A driving camera looks out through a hole in a vehicle's 3 mm plastic skin, once at the front and once at the rear. The skin needs a firm, neat outer facing there.
- Datum: the lens axis. The lens barrel is 26 mm across and passes through a 28 mm hole in the skin.
- Behind the skin, the camera's flange has two M4 threads, 32 mm either side of the axis. The skin is clamped between flange and facing.
- At the front, another camera's base begins 58 mm to one side of the axis.
- It sees rain, sun and brushes, and matches the body colour.
- Two a vehicle, 400 a year.

Screw heads straight on plastic would press into it, and the gap round the lens would show. A flat plate solves both.

It is 104 x 58 mm, laser-cut from 2 mm 5052 aluminium, which spreads the two screws' force and does not rust at the cut edges. Half its width is 52 mm, so 6 mm remain to the neighbouring camera's base.

The centre hole is 27 mm. That clears the 26 mm barrel and covers the edge of the 28 mm hole in the skin. Two 4.5 mm holes pass the M4 screws.

The corners are rounded to 8 mm so that a washing brush does not catch. The plate is tumbled to break its edges and powder-coated in the body colour. With no bends, it needs no tool.

The model, in build123d:

```python
"""Camera plate."""

from build123d import *

CAMERA_PLATE = (104, 58, 2)
CAMERA_SCREW = 32
CAMERA_D = 26
Z = Vector(0, 0, 1)
CUT = Mode.SUBTRACT


def spot(place, x=0, y=0, z=0):
    return (place * Pos(x, y, z)).position


def way(place, direction=Z):
    return spot(place, *direction) - place.position


def boss(d, z0, z1, places=((0, 0),), mode=Mode.ADD):
    """Cylinders from z0 to z1 on points of the XY plane, or along the z of places."""
    with Locations(*[(p if isinstance(p, Location) else Pos(*p)) * Pos(0, 0, (z0 + z1) / 2) for p in places]):
        Cylinder(d / 2, abs(z1 - z0), mode=mode)


def bore(d, z0, z1, places=((0, 0),)):
    boss(d, z0, z1, places, CUT)


def pad(sketch, z0, z1, place=Location(), mode=Mode.ADD):
    extrude(place * Pos(0, 0, z0) * sketch, amount=z1 - z0, dir=way(place), mode=mode)


def rounded(w, h, r):
    with BuildSketch() as sketch:
        RectangleRounded(w, h, r)
    return sketch.sketch


def plate(sketch, t, *holes):
    """A flat blank; holes are (diameter, points)."""
    with BuildPart() as blank:
        pad(sketch, 0, t)
        for d, points in holes:
            bore(d, 0, t, points)
    return blank.part


def both(x, y=0):
    return [(x, y), (-x, y)]


result = plate(rounded(*CAMERA_PLATE[:2], 8), CAMERA_PLATE[2], (CAMERA_D + 1, [(0, 0)]), (4.5, both(CAMERA_SCREW)))
```
